A wafer-frame rack is lifted by two equal folding handles, held together in one gloved hand. Please design the handle.

Datum: middle of its pivot axis, with the handle folded towards +x, z up, in mm.

- Two 3 mm pins on the axis cross two channels, each 12 wide, centred at y ±44.
- The tray's floor is at z −3.5. Folded, the handle stays below z 5.
- Between the channels, blocks fill the tray up to x 40; further blocks start at x 64.
- The twin's axis is at x −40, facing the other way. Raised, the grips should meet above x −20, and a handle let go there must not fall over onto the other side.
- Pull: 75 N on each handle.

The rack is wiped with isopropanol. We need 2,000 a year.

A flat U, profile milled from 6063-T6 flat bar and anodised, suits the shallow tray. It is 98 wide with 10 mm legs, so each leg has 1 mm at either side in its channel. It is 7 thick: 3 below the axis and 4 above.

The grip runs from x 49 to 57, between the blocks. Leaning 17° past upright, its face reaches 57 sin 17° + 4 cos 17° = 20.5 mm, just enough to meet its twin. There a flat heel on each leg, 3.5 mm from the axis, stands on the floor and stops the handle.

Three crests at 20 mm pitch part the four fingers. The 78 mm between the legs is snug for a large glove.

With 75 N at mid-grip, 75 × 88 / 4 over a section modulus of 75 mm³ gives 22 MPa, far below yield. The 3.4 mm pivot holes are drilled in line through both legs and turn freely on the pins.

CAD program (FreeCAD, mm):

```python
"""Handle. Origin: middle of the pivot axis; the grip lies toward +x."""

import FreeCAD as App
import Part
from FreeCAD import Vector

HEIGHT = 158
TOP_T = 11
TOP_Z = HEIGHT - TOP_T
FLOOR = 3.5
HANDLE_W, HANDLE_REACH, HANDLE_T, LEG_W, GRIP_W = 98, 57, 7, 10, 8
GRIP_X = HANDLE_REACH - GRIP_W
HANDLE_R, HANDLE_INNER_R, HANDLE_END_R = 8, 3.5, 3
FINGER_PITCH, CREST_R, TROUGH_R, CREST_SLOPE = 20, 5, 6, 30
PIVOT_Z = 154
PIVOT_BORE = 3.4
HANDLE_TOP, PIVOT_H = HANDLE_T - HANDLE_END_R, PIVOT_Z - TOP_Z - FLOOR
HEEL_ANGLE = 107  # raised so far, the heels of the legs stand on the tray's floor

ORIGIN, Y_AXIS = Vector(0, 0, 0), Vector(0, 1, 0)


def upright_edges(shape, x):
    return [e for e in shape.Edges if e.BoundBox.ZLength > 1 and abs(e.CenterOfMass.x - x) < 0.01]


handle = Part.makeBox(HANDLE_REACH + HANDLE_END_R, HANDLE_W, HANDLE_T,
                      Vector(-HANDLE_END_R, -HANDLE_W / 2, -HANDLE_END_R))
handle = handle.cut(Part.makeBox(GRIP_X + HANDLE_END_R, HANDLE_W - 2 * LEG_W, HANDLE_T,
                                 Vector(-HANDLE_END_R, -HANDLE_W / 2 + LEG_W, -HANDLE_END_R)))
handle = handle.makeFillet(HANDLE_INNER_R, upright_edges(handle, GRIP_X))
handle = handle.makeFillet(HANDLE_R, upright_edges(handle, HANDLE_REACH))

crests = [Part.makeCylinder(CREST_R, HANDLE_T, Vector(GRIP_X, i * FINGER_PITCH, -HANDLE_END_R))
          for i in (-1, 0, 1)]
handle = handle.multiFuse(crests).removeSplitter()
handle = handle.makeFillet(TROUGH_R, [e for e in upright_edges(handle, GRIP_X)
                                      if abs(e.CenterOfMass.y) < 1.5 * FINGER_PITCH])

handle = handle.makeFillet(HANDLE_END_R, [e for e in handle.Edges
                                          if abs(e.CenterOfMass.x + HANDLE_END_R) < 0.01
                                          and abs(e.CenterOfMass.z + HANDLE_END_R) < 0.01])

# the heels
heels = Part.makeBox(20, HANDLE_W + 2, 10, Vector(-10, -HANDLE_W / 2 - 1, -PIVOT_H - 10))
handle = handle.cut(heels.rotated(ORIGIN, Y_AXIS, HEEL_ANGLE))

slope = Part.makeBox(2 * CREST_R, 3 * FINGER_PITCH, HANDLE_T,
                     Vector(-2 * CREST_R, -1.5 * FINGER_PITCH, 0))
slope = slope.rotated(ORIGIN, Y_AXIS, -CREST_SLOPE).translated(Vector(GRIP_X, 0, HANDLE_TOP))
handle = handle.cut(slope)

handle = handle.cut(Part.makeCylinder(PIVOT_BORE / 2, HANDLE_W + 2,
                                      Vector(0, -HANDLE_W / 2 - 1, 0), Y_AXIS))

result = handle.removeSplitter()
Part.show(result)
```
